- Covers the top of a printer's cabinet and its two long upper edges, and keeps workshop dust out.
- Positions: x from the middle, y back from the front face, z from the floor.
- Side frames, outer faces at x ±200.1: M4 threads at y 26, 208 and 388, z 1056.
- Front surround: 404 wide, top at z 1122, upper corners R32. Behind its rim, from y 8 to 19.05, it is stepped down by 2.1 all round, to go under this part.
- Rear panel: same outline, front face at y 418.1.
- Side skins, 1.9 thick, lie on the frames and end at z 1039.8.
- Under the cap, the lift's column (x ±80, y 316 to 380) rises to z 1118, and a sensor lead to z 1116.
- It carries no load but hands during service, when it is taken off.
- 300 a year.

The cap has to follow the R32 corners of the surround and the rear panel, so one sheet runs up one side, over the top and down the other. That leaves no seam on the upper edges, where dust would settle in.

I laser-cut it from 1.9 mm 5052 and form both corners to 30.1 inside. That is 16 times the thickness, which this alloy takes without cracking. At 1.9 the sheet fits over the surround's 2.1 step with 0.2 to spare, and its outside comes level with the rim. It laps the step by 10.6 mm. The underside of the top lies 2.1 mm above the lift's column and 4 mm above the sensor lead.

A gap of 0.4 remains to the rim, the rear panel and each side skin, since a formed sheet varies more than a milled frame. For the same reason the six holes are 5 mm for M4 screws. They lie 34 mm below the end of the bend, where forming doesn't pull them out of shape. Black powder coat finishes it, except where it is screwed to the side frames: bare metal earths it there.

The model, in CadQuery:

```python
"""Top cap."""

import cadquery as cq

WIDTH = 404
DEPTH = 420
CORNER = 32
SKIN = 1.9
CAP_LEG, SEAM = 82, 0.4
OUTER = WIDTH / 2 - SKIN
REAR = DEPTH - SKIN
RIM_D = 8
SKIN_Y0, SKIN_Y1 = RIM_D + SEAM, REAR - SEAM
SKIN_COLUMNS = (26, 208, 388)
CAP_SCREW = 16  # from the seam
CAP_SCREWS = [(y, CAP_LEG - CAP_SCREW) for y in SKIN_COLUMNS]


def rounded(width, top, radius):
    """A block from the ends of the legs up to top, with its two upper long edges rounded."""
    bottom = -(CAP_LEG - SEAM / 2)
    return (
        cq.Workplane("XY", origin=(0, SKIN_Y0, bottom))
        .box(width, SKIN_Y1 - SKIN_Y0, top - bottom, centered=(True, False, False))
        .edges("|Y and >Z")
        .fillet(radius)
    )


def cap():
    """A sheet with two rolled corners; its outside is z = 0 and its legs point down."""
    sheet = rounded(WIDTH, 0, CORNER).cut(rounded(2 * OUTER, -SKIN, CORNER - SKIN))
    screws = (
        cq.Workplane("YZ", origin=(-WIDTH / 2, 0, 0))
        .pushPoints([(y, -z) for y, z in CAP_SCREWS])
        .circle(5 / 2)
        .extrude(WIDTH)
    )
    return sheet.cut(screws)


result = cap()
```
